This arm carries one rotor of a folding quadcopter and swings 117° about an upright hinge 110.7 mm inboard of the rotor axis. Heights count from the pod's underside, which the cover forms 5.0 mm below the edge of this part's pod wall. At the hinge the arm runs between a bearing plate at 10.0 mm and a floor at −1.45 mm. It turns with a pin that has a 5 mm core and four 1.8 mm splines reaching 3.35 mm from the axis; a 7 mm coil spring pushes the arm up with 20 to 25 N. An 8.5 × 20 mm motor, 3.5° off level, aims at the rotor axis 8.3 mm up, its face 12.3 mm away, and gives off up to 4 W. A bearing carrier with a 6.6 mm tube rests at 13.15 mm, with holes 6.7 mm either side of the axis. A separate cover closes the underside, held by two 1.4 × 4 mm screws on the arm's centre line, 41.7 and 90.7 mm inboard of the rotor axis. The motor's two 0.8 mm leads run along the channel into a 1.9 mm slot in the hinge pin; their plug is passed up through the arm before the pin goes in. The open arm is pressed on a stop 10.6 mm from the hinge by up to 58 N mm. Thrust reaches 0.73 N; a landing puts 1.6 N about 120 mm from the hinge. Yearly need: 100,000.

Heat and bad landings decide the material: nylon, moulded with 0.8 mm walls. The arm is a channel 11.2 mm wide and open below, so the motor drops in and the mould opens straight.

Landing gives 1.6 N × 120 mm = 190 N mm. On a section modulus of about 43 mm³ that is 4 to 5 MPa, so stiffness matters more than strength.

Ribs across the channel have round seats for the motor, and further ribs stop it at both ends. Four pairs of slots in the top admit the rotor's downwash; the first two pairs are at the motor.

The hinge end is a barrel with a splined socket, 0.04 mm clear all round so the pin can slide, and a spring room below. Where the arm meets its stop, 58 N mm / 10.6 mm = 5.5 N presses on the side wall, which is doubled there to 1.6 mm.

The pod's top has a recessed seat and two screw bosses for the carrier. A bead inside its lower edge lets the cover snap in.

The part in CadQuery (millimetres):

```python
"""Front right arm. The origin is on the rotor's axis at the underside of the closed pod, and the arm runs to -x.
HINGE and POD are places in the aircraft, whose nose points to -y and whose left side is +x."""

import math
import cadquery as cq

THIN = 1.0
ARM_WALL, COVER_WALL = 0.8, 0.65  # arms, covers and legs are all nylon, which bears the motors' heat and the crashes
DRAFT, SHUT_OFF = 1.0, 3.2  # the second on edges along which a mould's halves shut on each other
TOUCH = 0.02
SMALL_PILOT = 1.1
SMALL_BOSS = 3.1
DECK_Z = 41.4
HINGE = (26.0, -18.0, DECK_Z)  # where the pivot meets the top of the arm's root
POD = (124.0, -69.5, 31.4)
ROOT = (41.0, 30.2)  # top and bottom of the arm at its hinge
BARREL_H = 11.2
ARM_W, ARM_H, ARM_EDGE, BARREL_R = 11.2, 11.4, 1.4, 5.65
ARM_VENTS = (25.0, 4)  # two rows over the motor: from the rotor to the first, and how many
ARM_VENT_PITCH, ARM_VENT_L, ARM_VENT_W, ARM_VENT_Y = 6.7, 3.3, 2.0, 2.3
POD_R = 11.9
POD_TOP_R = 10.7
POD_CREASE = 5.0
POD_H = 15.2
NECK_X, NECK_R = -10.9, 5.0  # where the cover's bowl takes over from the arm's walls; the blend between arm and pod
SLOT_ANGLES, GROOVE_ANGLE = (-66, -44, -22), -55
SHANK_D, SPLINE_R, SPLINE_W, SHANK_PLAY, SLOT_TURN = 5.0, 3.35, 1.8, 0.04, 45  # the open arm's wire slot points so far from the outward direction
SPRING_Z, GLAND_D = -6.2, 9.0  # its seat in the arm, and the room for it
STOP_ALONG = 10.6  # from the hinge to where a front arm meets its stop on the fuselage
MOTOR_D = 8.5
MOTOR_L = 20.0
MOTOR_NOSE = 3.0
APEX_Z, SHAFT_ANGLE, MOTOR_FACE = 8.3, 86.5, 12.3  # where the two shafts' axes cross, and at what angle; from there to the motor
TUBE_D = 6.6
PLATE_Z = 13.15
CARRIER_SCREW = 6.7
COVER_SEAT = 1.3  # the cover's screws are sunk so far
BEAD_R = 10.8
BEAD_Z = 5.5


def tan(degrees):
    return math.tan(math.radians(degrees))


def drafted(x0, x1, y0, y1, z0, z1, draft=DRAFT):
    """A block of this size at z0, growing smaller toward z1."""
    less = 2 * abs(z1 - z0) * tan(draft)
    return (
        cq.Workplane("XY", origin=((x0 + x1) / 2, (y0 + y1) / 2, z0))
        .rect(x1 - x0, y1 - y0)
        .workplane(offset=z1 - z0)
        .rect(x1 - x0 - less, y1 - y0 - less)
        .loft(ruled=True)
    )


def fin(x0, x1, y0, y1, z0, z1):
    """A rib of this size at its tip z1, growing toward its root at z0."""
    return drafted(x0, x1, y0, y1, z1, z0, -0.6)


def turned(*profile):
    """A solid of revolution about z, from (radius, z)."""
    return cq.Workplane("XZ").polyline(profile).close().revolve(360, (0, 0, 0), (0, 1, 0))


def post(at, d, z0, z1, draft=0.6):
    """A boss or a core pin, d across at z1 and growing toward its root at z0."""
    return turned((0, z0), (d / 2 + abs(z1 - z0) * tan(draft), z0), (d / 2, z1), (0, z1)).translate((*at, 0))


def pin(at, d, z0, z1):
    return cq.Workplane("XY", origin=(*at, z0)).circle(d / 2).extrude(z1 - z0)


REACH = math.dist(HINGE[:2], POD[:2])
SWEEP = math.degrees(math.atan2(POD[1] - HINGE[1], POD[0] - HINGE[0]))
HINGE_Z = HINGE[2] - POD[2]  # in the pod's frame
SHAFT = cq.Vector(math.sin(math.radians(SHAFT_ANGLE)), 0, math.cos(math.radians(SHAFT_ANGLE)))  # along the motor's shaft
MOTOR_FRONT, MOTOR_MIDDLE, MOTOR_BACK = (
    cq.Vector(0, 0, APEX_Z) - SHAFT * (MOTOR_FACE + MOTOR_L * f) for f in (0, 0.5, 1)
)


def arm_top(x):
    """The height of the arm's top at x, in the pod's frame."""
    x0, z0, x1, z1 = -REACH, ROOT[0] - POD[2], MOTOR_MIDDLE.x, MOTOR_MIDDLE.z + ARM_H / 2
    return z0 + (z1 - z0) * (x - x0) / (x1 - x0)


def arm_bottom(x):
    x0, z0, x1, z1 = -REACH, ROOT[1] - POD[2], MOTOR_MIDDLE.x, MOTOR_MIDDLE.z - ARM_H / 2
    return z0 + (z1 - z0) * (x - x0) / (x1 - x0)


def beam(x0, x1, depth, drop=0.0):
    """The arm's straight part, depth under its skin, and drop deeper than its underside."""
    sections = []
    for x in (x0, x1):
        top, bottom, edge = arm_top(x) - depth, arm_bottom(x) - drop, max(ARM_EDGE - depth, 0.4)
        foot, head = ARM_W / 2 - depth + drop * tan(0.7), ARM_W / 2 - depth - (top - bottom - drop) * tan(0.7)
        section = (
            cq.Sketch()
            .polygon([(-foot, bottom), (foot, bottom), (head, top), (-head, top), (-foot, bottom)])
            .vertices(">Y")
            .fillet(edge)
        )
        sections.append(section.moved(cq.Location((0, 0, x))))
    return cq.Workplane("YZ").placeSketch(*sections).loft(ruled=True)


def neck(*levels):
    """The blend between arm and pod. Each level: its height at any x, half the arm's width, and the pod's radius."""
    sections = []
    for height, half, radius in levels:
        reach, y = radius + NECK_R - 0.05, half + NECK_R - 0.05
        centre = cq.Vector(-math.sqrt(reach**2 - y**2), y, 0)
        on_arm, on_pod = cq.Vector(0, -1, 0), centre.normalized() * -1
        plan = [centre + way * NECK_R for way in (on_arm, (on_arm + on_pod).normalized(), on_pod)]
        plan.append(plan[-1] + cq.Vector(3, -0.5, 0))
        left, right = ([cq.Vector(p.x, side * p.y, height(p.x)) for p in plan] for side in (1, -1))
        sections.append(
            cq.Wire.assembleEdges(
                [
                    cq.Edge.makeThreePointArc(left[0], left[1], left[2]),
                    cq.Edge.makeLine(left[2], left[3]),
                    cq.Edge.makeLine(left[3], right[3]),
                    cq.Edge.makeLine(right[3], right[2]),
                    cq.Edge.makeThreePointArc(right[2], right[1], right[0]),
                    cq.Edge.makeLine(right[0], left[0]),
                ]
            )
        )
    return cq.Workplane(obj=cq.Solid.makeLoft(sections, True))


def pod_radius(z):
    return POD_R + (POD_TOP_R - POD_R) * (z - POD_CREASE) / (POD_H - POD_CREASE)


def channel(depth):
    under_plate = cq.Workplane("XY", origin=(-6.5, 0, PLATE_Z - depth + 0.05)).box(13, 18, 8, centered=(True, True, False))
    return (
        beam(4 - REACH, -5, depth, 2)
        .intersect(drafted(4.55 + depth - REACH, 0, -9, 9, -8, 20, 0.6))
        .cut(under_plate)
    )


def socket():
    """The pin slides in the arm as the teeth under its collar ride over the bearing plate in folding.
    Its key is a round core with four splines."""
    z0, z1 = SPRING_Z - 0.6, 3
    low, high = SHANK_PLAY + z0 * tan(0.6), SHANK_PLAY + z1 * tan(0.6)
    foot, head = [
        cq.Sketch().rect(2 * (SPLINE_R + grow), SPLINE_W + 2 * grow).vertices().fillet(0.3 + grow) for grow in (low, high)
    ]
    spline = (
        cq.Workplane("XY", origin=(0, 0, z0))
        .placeSketch(foot, head.moved(cq.Location((0, 0, z1 - z0))))
        .loft(ruled=True)
    )
    key = turned((0, z0), (SHANK_D / 2 + low, z0), (SHANK_D / 2 + high, z1), (0, z1))
    for angle in (45, -45):
        key = key.union(spline.rotate((0, 0, 0), (0, 0, 1), angle))
    return key.rotate((0, 0, 0), (0, 0, 1), -SWEEP - SLOT_TURN).translate((-REACH, 0, HINGE_Z))


def gland():
    """The room under the arm for its spring."""
    return post((-REACH, 0), GLAND_D - 0.1 + 3 * tan(0.6), -5, HINGE_Z + SPRING_Z)


def lead_way():
    """From the channel to the slot in the hinge pin. It passes a motor's plug, and is open on top, under the bearing plate; it widens upward as a shut-off."""
    floor = HINGE_Z + SPRING_Z + THIN
    return drafted(1.2 - REACH, 6.7 - REACH, -3.3, 1.1, floor, floor + 12, -SHUT_OFF)


def saddle(x, d, half=ARM_W / 2 - ARM_WALL + 0.2):
    """A rib across the arm's channel, down to the motor's axis, with a round seat."""
    axis = APEX_Z + x / tan(SHAFT_ANGLE)
    seat = cq.Workplane(cq.Plane((0, 0, APEX_Z), (0, 1, 0), SHAFT)).circle(d / 2).extrude(-40)
    root = min(arm_top(x) - ARM_WALL + 0.25, PLATE_Z - 0.4)
    return fin(x - ARM_WALL / 2, x + ARM_WALL / 2, -half, half, root, axis + 0.5).cut(seat)


def air_way(r0, r1, half, z0, z1):
    """Under the hub; the air that has passed the motor's front leaves here."""
    c, s = math.cos(math.radians(half)), math.sin(math.radians(half))
    return (
        cq.Workplane("XY", origin=(0, 0, z0))
        .moveTo(r0 * c, -r0 * s)
        .threePointArc((r0, 0), (r0 * c, r0 * s))
        .lineTo(r1 * c, r1 * s)
        .threePointArc((r1, 0), (r1 * c, -r1 * s))
        .close()
        .extrude(z1 - z0)
    )


def arm_vents():
    """They lie under the rotor, whose downwash blows through them, round the motor and out of the cover."""
    first, count = ARM_VENTS
    return (
        cq.Workplane("XY", origin=(-first - (count - 1) * ARM_VENT_PITCH / 2, 0, 10))
        .rarray(ARM_VENT_PITCH, 2 * ARM_VENT_Y, count, 2)
        .rect(ARM_VENT_L, ARM_VENT_W)
        .extrude(4)
        .edges("|Z")
        .fillet(0.3)
    )


def arm():
    """A left arm with its pod: a channel that is open below."""
    tail = MOTOR_BACK.x - MOTOR_D / 2 / tan(SHAFT_ANGLE) - 0.05
    lean = 0.1 / 9
    barrel = turned(
        (0, HINGE_Z - BARREL_H),
        (BARREL_R + BARREL_H / 2 * lean, HINGE_Z - BARREL_H),
        (BARREL_R - (BARREL_H / 2 - TOUCH) * lean, HINGE_Z - TOUCH),
        (0, HINGE_Z - TOUCH),
    ).translate((-REACH, 0, 0))
    half, top = ARM_W / 2, arm_top(NECK_X)
    blend = neck(
        (arm_bottom, half, POD_R + 0.1),
        (lambda x: POD_CREASE + 0.2, half - 0.06, POD_R - 0.02),
        (lambda x: top - 1.2, half - 0.14, pod_radius(top - 1.2)),
        (lambda x: top - 0.3, half - 0.8, pod_radius(top)),
    )
    bead = turned(
        (BEAD_R + 0.2, POD_CREASE),
        (POD_R - 0.4, POD_CREASE),
        (POD_R - 0.4, BEAD_Z + 0.4),
        (BEAD_R + 0.4, BEAD_Z + 0.4),
        (BEAD_R, BEAD_Z),
        (BEAD_R, BEAD_Z - 0.2),
    )
    pod = turned((0, POD_CREASE), (POD_R, POD_CREASE), (POD_TOP_R, POD_H), (0, POD_H))
    low, roof = POD_CREASE - 1, PLATE_Z - ARM_WALL
    pod_room = turned((0, low), (pod_radius(low) - ARM_WALL, low), (pod_radius(roof) - ARM_WALL, roof), (0, roof))

    part = (
        beam(1.6 - REACH, -7, 0)
        .union(blend)
        .cut(drafted(NECK_X, 0, -9, 9, -2, POD_CREASE))
        .union(barrel)
        .union(pod)
        .cut(pod_room)
        .union(bead)  # the cover's bowl snaps in behind it
        .cut(channel(ARM_WALL))
        .cut(arm_vents())
    )

    # The drive carrier's seat, with its two bosses
    part = part.cut(
        turned((0, PLATE_Z), (POD_TOP_R - ARM_WALL - 0.02, PLATE_Z), (POD_TOP_R - ARM_WALL, POD_H + 1), (0, POD_H + 1))
    )
    for y in (-CARRIER_SCREW, CARRIER_SCREW):
        part = part.union(post((0, y), SMALL_BOSS, PLATE_Z - 0.5, PLATE_Z - 3.8))
        part = part.cut(pin((0, y), SMALL_PILOT, PLATE_Z - 5, PLATE_Z + 1))
    part = part.cut(pin((0, 0), TUBE_D + 0.1, PLATE_Z - 2, PLATE_Z + 1))
    for angle in (0, 180):
        part = part.cut(air_way(4.1, 8.6, 58, PLATE_Z - 2, PLATE_Z + 1).rotate((0, 0, 0), (0, 0, 1), angle))

    # The cover's bosses, the motor's saddles and its end stops
    for x in (MOTOR_BACK.x - 9.5, 20 - REACH):
        seat = arm_bottom(x) + COVER_SEAT
        part = part.union(post((x, 0), SMALL_BOSS, arm_top(x) - 0.4, seat + ARM_WALL))
        part = part.cut(pin((x, 0), SMALL_PILOT, seat, seat + 4.7))
    part = (
        part.union(saddle(MOTOR_FRONT.x - 3, MOTOR_D))
        .union(saddle(-ARM_VENTS[0] - ARM_VENT_PITCH / 2, MOTOR_D, 2.6))  # between two pairs of vents
        .union(saddle(MOTOR_FRONT.x + 0.55, MOTOR_NOSE + 0.8))
        .union(fin(tail - ARM_WALL, tail, -1.1, 1.1, arm_top(tail) - 0.4, MOTOR_BACK.z + 2.2))
    )

    # Where the arm meets its stop, the wall is twice as thick
    x = STOP_ALONG + 1.5 - REACH
    part = part.union(
        fin(5 - REACH, x, 0.6 - half, 2 * ARM_WALL - half, arm_top(x) - 0.6, arm_bottom(x) + COVER_WALL + 0.2)
    )

    # Air slots under the rim, and the groove in front
    slot = cq.Workplane("XY", origin=(POD_TOP_R - 1.3, 0, POD_H - 0.5)).box(2.3, 1.8, 1.5, centered=(False, True, False))
    for angle in SLOT_ANGLES:
        part = part.cut(slot.rotate((0, 0, 0), (0, 0, 1), angle))
    groove = cq.Wire.makePolygon(
        [
            cq.Vector(POD_R - 0.12, -0.02, POD_CREASE - 0.1),
            cq.Vector(POD_R + 1, -1.2, POD_CREASE - 0.1),
            cq.Vector(POD_R + 1, 1.2, POD_CREASE - 0.1),
            cq.Vector(POD_R - 0.12, 0.02, POD_CREASE - 0.1),
        ],
        close=True,
    )
    along = cq.Vector(POD_TOP_R - POD_R - 0.1, 0, POD_H - POD_CREASE + 0.4)
    groove = cq.Workplane(obj=cq.Solid.extrudeLinear(cq.Face.makeFromWires(groove), along))
    part = part.cut(groove.rotate((0, 0, 0), (0, 0, 1), GROOVE_ANGLE))

    return part.cut(lead_way()).cut(socket()).cut(gland())


result = arm().mirror("XZ")
```
